In the winch of a telescoping arm, a hardened steel pinion drives the drum shaft through this gear.

- Pinion: 15 teeth, module 1.25, 20° pressure angle, 9.5 mm wide. Centre distance 38.125 mm.
- Shaft: 12.7 mm hexagon, aluminium.
- Torque 7.4 N m at peak and 4.8 N m in steady running; up to 925 rpm, both ways.
- Along the shaft it fills 11 mm between the drum's end and a ball bearing. The bearing's inner ring is 19 mm across. Its fixed flange, 31 mm across, stands 0.1 mm behind the gear's end face.
- A tube's corner comes within 30.9 mm of the shaft's axis.
- The whole arm has to be light.
- Open to indoor dust, greased by hand.
- Two a year.

Centre distance and module leave 46 teeth, with a pitch diameter of 57.5 mm and 60 mm over the tips. That clears the tube's corner by 0.9 mm.

The peak tooth load is 7,400 / 28.75 = 257 N. On a 9.5 mm face the bending stress is about 257 / (9.5 × 1.25 × 0.4) = 54 MPa, far below what 7075-T6 bears. In steel the gear would weigh about 180 g; in aluminium it is about 65 g. Wear against the hardened pinion is the weak side of that choice, so the gear is hard anodised, 25 µm thick.

Hubs 18.5 mm across stand 0.75 mm proud on both faces. One meets the drum; the other touches only the bearing's inner ring and keeps the turning teeth off its fixed flange.

The hexagon bore is 12.84 mm across flats and slides on to the shaft, with a cone at each end to lead it in. The blank is turned and broached before the teeth are hobbed.

CAD program (build123d, mm):

```python
"""Drum gear."""

from math import acos, cos, degrees, pi, radians, sin, sqrt, tan
from build123d import *

BACKLASH = 0.1
GEAR_W = 9.5
GEAR_HUB = 0.75
HUB_D = 18.5
MODULE = 1.25
DRUM_GEAR_TEETH = 46
HEX = 12.7
HEX_PLAY = 0.14
HEX_CORNER = 0.5


def polar(r, angle, about=(0, 0)):
    return about[0] + r * cos(radians(angle)), about[1] + r * sin(radians(angle))


GEAR_L = GEAR_W + 2 * GEAR_HUB


def lathe_profile(*points):
    """Half a section, as (radius, z), to be revolved about Z."""
    with BuildSketch(Plane.XZ) as section:
        Polygon(*points, align=None)
    return section.sketch


def hexagon(across, turn=0):
    with BuildSketch() as bar:
        RegularPolygon(across / 2, 6, major_radius=False, rotation=turn)
    return bar.sketch


def hex_bore(across):
    with BuildSketch() as bore:
        add(hexagon(across + HEX_PLAY))
        fillet(bore.vertices(), HEX_CORNER)
    return bore.sketch


def hex_bore_lead(across, z, way):
    """The cone that leads a shaft into a hexagon bore at z."""
    r = (across + HEX_PLAY) / sqrt(3) + 0.3
    return lathe_profile((0, z), (r, z), (r - 2, z + 2 * way), (0, z + 2 * way))


def gear_outline(module, teeth):
    """Involute teeth of 20 degrees, with a tooth on +x."""
    pitch = module * teeth / 2
    base, tip, root = pitch * cos(radians(20)), pitch + module, pitch - 1.25 * module
    roll = lambda r: degrees(tan(acos(min(base / r, 1))) - acos(min(base / r, 1)))
    half = lambda r: degrees((pi * module - BACKLASH) / 4 / pitch) + roll(pitch) - roll(r)
    start = max(base, root)
    radii = (start, (start + tip) / 2, tip)
    edges = []
    for k in range(teeth):
        at = 360 * k / teeth
        for side in (-1, 1):
            edges.append(Edge.make_three_point_arc(*[polar(r, at + side * half(r)) for r in radii]))
            if start > root:
                edges.append(Edge.make_line(polar(root, at + side * half(root)), polar(start, at + side * half(start))))
        edges.append(Edge.make_three_point_arc(polar(tip, at - half(tip)), polar(tip, at), polar(tip, at + half(tip))))
        edges.append(Edge.make_three_point_arc(polar(root, at + half(root)), polar(root, at + 180 / teeth), polar(root, at + 360 / teeth - half(root))))
    return Face(Wire(edges))


module = MODULE
teeth = DRUM_GEAR_TEETH
across = HEX
hub = HUB_D
width = GEAR_W

with BuildPart() as gear:
    with BuildSketch(Plane.XY.offset(GEAR_HUB)):
        add(gear_outline(module, teeth))
    extrude(amount=width)
    Cylinder(hub / 2, GEAR_L, align=(Align.CENTER, Align.CENTER, Align.MIN))
    extrude(hex_bore(across), amount=GEAR_L, mode=Mode.SUBTRACT)
    revolve(hex_bore_lead(across, 0, 1), Axis.Z, mode=Mode.SUBTRACT)
    revolve(hex_bore_lead(across, GEAR_L, -1), Axis.Z, mode=Mode.SUBTRACT)

result = gear.part
```
